Each prism housing of a stereo microscope swings between a lower bearing and this upper one, which hangs under a bent brass wing. Datum: the bearing axis at the wing's underside.

- Wing, 2.66 mm thick: a 90° conical seat, 3.64 mm wide, on the axis; two holes for M2.5 x 6 screws, 5 mm either side. At right angles to the screws' line the underside is flat for only 6 mm towards the instrument's middle, then turns down by 6°.
- Housing cover: brass, 2.66 mm thick, its top face 3.8 mm below the datum, with a 4.00 mm hole on the axis. 1.5 mm is free beneath it.
- Screw heads on the cover sweep round outside a 16 mm circle.
- A spring below presses the cover upwards with 55 N. Friction here should help to hold the swing. Side load up to 20 N.
- 800 a year, for dry rooms.

The piece is a centre, a spacer and a friction face together. Free-cutting steel is turned to shape and chemically blackened, which adds almost nothing to the fits.

A disc 15 mm in diameter and 3.8 mm thick fills the gap and stays inside the screw heads' circle. The wide face gives the spring's 55 N a mean friction radius of about 5.3 mm. At a friction of 0.1 that is 55 x 0.1 x 5.3 = 29 N mm of holding torque.

Below it a 3.97 mm pin, 3 mm long, passes right through the cover with 0.03 mm of play. The 20 N side load shears it at under 2 MPa. Above, a cone 3.6 mm wide and 1.2 mm high finds the wing's seat, so the screws only have to clamp. They run into two M2.5 threads cut through the disc.

The disc's rim reaches past the wing's bend, where the plate comes down 0.15 mm. A shallow chamfer, 2 mm in and 0.25 mm down, clears the plate both at the rim and at the bend itself: it starts 5.5 mm from the axis, and the flat ends at 6 mm. A chamfer only 1.2 mm in would start at 6.3 mm; the disc's face would then foul the bend by about 0.02 mm and couldn't seat squarely.

The part in FreeCAD (millimetres):

```python
"""Upper pivot."""

import FreeCAD as App
import Part
from FreeCAD import Vector

WING_SCREW = 5
PIVOT_D, PIVOT_T, PIVOT_PIN, PIVOT_PIN_L, PIVOT_CONE, PIVOT_CONE_H = 15, 3.8, 4, 3, 3.6, 1.2


def pivot_blank():
    pin_r = (PIVOT_PIN - 0.03) / 2
    pin_end = -PIVOT_T - PIVOT_PIN_L
    points = [
        (0, pin_end),
        (pin_r - 0.3, pin_end),
        (pin_r, pin_end + 0.3),
        (pin_r, -PIVOT_T),
        (PIVOT_D / 2, -PIVOT_T),
        (PIVOT_D / 2, -0.25),
        (PIVOT_D / 2 - 2, 0),  # the chamfer starts inside the wing's bend
        (PIVOT_CONE / 2, 0),
        (PIVOT_CONE / 2 - PIVOT_CONE_H, PIVOT_CONE_H),
        (0, PIVOT_CONE_H),
    ]
    profile = Part.makePolygon([Vector(r, 0, z) for r, z in points + points[:1]])
    return Part.Face(profile).revolve(Vector(0, 0, 0), Vector(0, 0, 1), 360)


holes = [
    Part.makeCylinder(2.5 / 2, PIVOT_T + 2, Vector(x, 0, -PIVOT_T - 1))  # M2.5
    for x in (-WING_SCREW, WING_SCREW)
]
pivot = pivot_blank().cut(holes)

result = pivot
Part.show(result)
```
